Oil creeps forward along a fan motor's bearing sleeve and would be thrown onto the blades if it got past the hub. The hub screws onto the sleeve's 18 mm thread until metal meets metal. That leaves a ring-shaped space between the two, 24 mm across outside and 1.25 mm long, to be sealed. Both parts turn together, so nothing rubs in service, but the hub twists against the seal as it is fitted or removed. The oil is SAE 20 at up to about 55 °C. We build 30,000 fans a year.

Since nothing slides in service, a flat gasket is enough. I choose leather: it takes up oil without harm, gives under pressure and survives the hub being screwed over it.

The ring is die cut, 18 mm inside to pass over the thread and 24 mm outside to fill the hub's bore. That leaves a band 3 mm wide, about the least that cuts cleanly and doesn't tear in the fingers.

Thickness is the one free size. At 1.5 mm the ring is squeezed by 0.25 mm, a sixth of its thickness, when the hub reaches its metal stop. The stop sets the squeeze, so the fitter can't crush the seal by tightening harder.

CAD program (OpenSCAD, mm):

```openscad
// Oil seal.

$fn = 96;

nose_thread = 18;
pilot_d = 24;
seal_t = 1.5;

eps = 0.01;

module ring(bore, outside, length) {
    difference() {
        cylinder(d = outside, h = length);
        translate([0, 0, -eps])
            cylinder(d = bore, h = length + 2 * eps);
    }
}

ring(nose_thread, pilot_d, seal_t);
```
